A robot's turning frame needs a cover against cardboard dust and curious hands, and this part is its far half. Take the turning axis, the arm's mid-plane and the floor as datum. The frame inside reaches 605 mm back and 475 forward; it is 1375 high at the rear and about 790 at the front. Stops on it reach 325 mm sideways. A carriage slides on its front part: beside the booms it reaches 287 mm sideways, is 902 high with its screw heads and comes 377 forward, or 405 with its buffers pressed home. The strikers on its sides reach 324 mm sideways, but they are 894 high and come only 298 forward, or 326. A second carriage, just as wide, climbs the rear part: it comes to 280 back with its screw heads and rises to 1323, or 1351 with its buffers pressed home; its strikers rise to 1236, or 1264. The cover hangs on three posts that end 357 mm from the mid-plane, at 460 back and 850 up, 155 back and 578 up, and 345 forward and 706 up. They are glued to it and plug into the frame; two feet and a stay, also glued inside it, are screwed to the frame and keep it from slipping off.

The booms move in a slot along the middle and need 150 mm on this side. The slot stays open and a hand can still reach in there, so a fence with interlocked gates keeps people away while the robot runs. The lower edge is 300 mm above the floor, and nothing may pass 800 mm from the axis as it turns. Motors inside must shed heat. The cover carries only itself; 200 are made a year.

This is a large, lightly loaded shell in small numbers. An injection mould almost 1.2 m long would never pay at 200 a year, so I vacuum-form ABS over a single-sided tool and rout the edges and openings. The wall is 3 mm.

The shell leaves its tool sideways, away from the mid-plane. Front and rear faces therefore lean by 3 degrees, and corners are rounded to 24 mm so the sheet doesn't thin there. The flat side lies 360 mm out, so its inner face meets the posts. The rim stops 156 mm from the mid-plane, clear of the booms.

The top follows the frame and its carriages, high at the rear and falling forward. The rear corner passes about 690 mm from the axis. Four grooves, 3 mm deep, stiffen the broad band round the middle. Below it the skirt slopes inward, with three openings of 342 x 34 mm, about 350 cm² in all; the slotted screen behind them leaves about 84 cm² for cool air to come in, while the warm air rises out of the booms' slot.

CAD program (CadQuery, mm):

```python
"""Far shroud."""

from math import atan2, radians, tan
import cadquery as cq

SHROUD_UNDER, BAND, SHROUD_WALL, SHROUD_DRAFT = 300, (495, 755), 3, tan(radians(3))
RIM_Y = 156
EDGE_Y = 295
SIDE_Y = 360
SHROUD_EDGE = 24
EDGE_CONTOUR, SIDE_CONTOUR = (545, 1388, -190, 38, -575, -625, 180, 150), (375, 1258, -250, 21, -520, -560, 120, 90)
SKIRT_IN = (127, 42, 85)  # front, side, rear
GROOVES, GROOVE_HIGH, GROOVE_FLANK, GROOVE_DEEP = (738, 674, 610, 546), 32, 13, 3
VENTS = (459, 408, 357)
VENT_SIZE = (342, 34)
VENT_CORNER = 5


def block(xs, ys, zs):
    size = [b - a for a, b in (xs, ys, zs)]
    return cq.Workplane("XY", origin=(xs[0], ys[0], zs[0])).box(*size, centered=False)


def contour(y, front, top, brow, sag, rear_top, rear, brow_r, rear_r, grow=0):
    """The shroud's side view at one distance from the arm's plane, carried on below its lower edge."""
    low = SHROUD_UNDER - 40
    wire = (
        cq.Workplane("XY")
        .moveTo(brow, top)
        .lineTo(rear_top, top)
        .lineTo(rear, BAND[1])
        .lineTo(rear, low)
        .lineTo(front, low)
        .lineTo(front, BAND[1])
        .sagittaArc((brow, top), -sag)
        .wire()
        .val()
    )
    for corner, radius in (((brow, top), brow_r), ((rear_top, top), rear_r), ((front, BAND[1]), 70), ((rear, BAND[1]), 300)):
        nearest = min(wire.Vertices(), key=lambda v: (v.Center() - cq.Vector(*corner)).Length)
        wire = wire.fillet2D(radius, [nearest])
    if grow:
        wire = wire.offset2D(grow, "intersection")[0]
    return wire.moved(cq.Location(cq.Plane((0, y, 0), (1, 0, 0), (0, -1, 0))))


def band_plan(z, inset):
    """The plan of the grooved band, moved inward."""
    lean, y = (EDGE_Y - 100) * SHROUD_DRAFT, 100
    front, rear = EDGE_CONTOUR[0], EDGE_CONTOUR[5]
    points = [(front + lean, y), (front, EDGE_Y), (SIDE_CONTOUR[0], SIDE_Y), (SIDE_CONTOUR[5], SIDE_Y), (rear, EDGE_Y), (rear - lean, y)]
    wire = cq.Wire.makePolygon([cq.Vector(*p) for p in points], close=True).offset2D(-inset, "intersection")[0]
    corners = [v for v in wire.Vertices() if v.Center().y > RIM_Y]
    wire = wire.fillet2D(SHROUD_EDGE + 2 - inset, corners)
    return wire.moved(cq.Location(cq.Vector(0, 0, z)))


def grooved(body, inset):
    """The body with the band's four grooves; inset is how far its face lies inside the shroud's."""
    wider, slope = inset * tan(atan2(GROOVE_DEEP, GROOVE_FLANK) / 2), GROOVE_DEEP / GROOVE_FLANK
    lip, floor = GROOVE_HIGH / 2 + wider + 1 / slope, GROOVE_HIGH / 2 - GROOVE_FLANK + wider
    plans = [band_plan(z, inset + deep) for z, deep in ((-lip, -1), (-floor, GROOVE_DEEP), (floor, GROOVE_DEEP), (lip, -1))]
    core = cq.Workplane(obj=cq.Solid.makeLoft(plans, True))
    groove = block((-700, 700), (120, 400), (-lip, lip)).cut(core)
    for z in GROOVES:
        body = body.cut(groove.translate((0, 0, z)))
    return body


def shroud_form(inset):
    """The far half as a solid, so far inside its outer face, carried on past its rim and its lower edge."""
    beyond, edge, drop = RIM_Y - 30, EDGE_Y - 0.6 * inset, BAND[0] - SHROUD_UNDER
    skirt = [
        ((EDGE_CONTOUR[0], EDGE_Y), (drop, drop * SHROUD_DRAFT, -SKIRT_IN[0])),
        ((0, SIDE_Y), (0, drop, -SKIRT_IN[1])),
        ((EDGE_CONTOUR[5], EDGE_Y), (-drop, drop * SHROUD_DRAFT, -SKIRT_IN[2])),
    ]
    contours = [contour(y, *EDGE_CONTOUR, grow=(EDGE_Y - y) * SHROUD_DRAFT - inset) for y in (beyond, edge)]
    contours.append(contour(SIDE_Y - inset, *SIDE_CONTOUR, grow=-0.28 * inset))
    body = cq.Workplane(obj=cq.Solid.makeLoft(contours, True).clean())
    for corner, normal in skirt:
        plane = cq.Plane(origin=(*corner, BAND[0]), normal=normal)
        body = body.cut(cq.Workplane(plane).workplane(offset=-inset).rect(4000, 4000).extrude(2000))
    return grooved(
        body.edges()
        .filter(lambda e: e.Center().z < BAND[0] + 5 or e.BoundingBox().ylen < 1)
        .filter(lambda e: e.Center().z > SHROUD_UNDER and e.Center().y > RIM_Y)
        .fillet(SHROUD_EDGE - inset),
        inset,
    )


def make_far_shroud():
    vents = (
        cq.Workplane("XZ", origin=(0, SIDE_Y, 0))
        .pushPoints([(0, z) for z in VENTS])
        .rect(*VENT_SIZE)
        .extrude(60)
        .edges("|Y")
        .fillet(VENT_CORNER)
    )
    return (
        shroud_form(0)
        .cut(shroud_form(SHROUD_WALL))
        .intersect(block((-700, 700), (RIM_Y, 400), (SHROUD_UNDER, 1500)))
        .cut(vents)
    )


result = make_far_shroud()
```
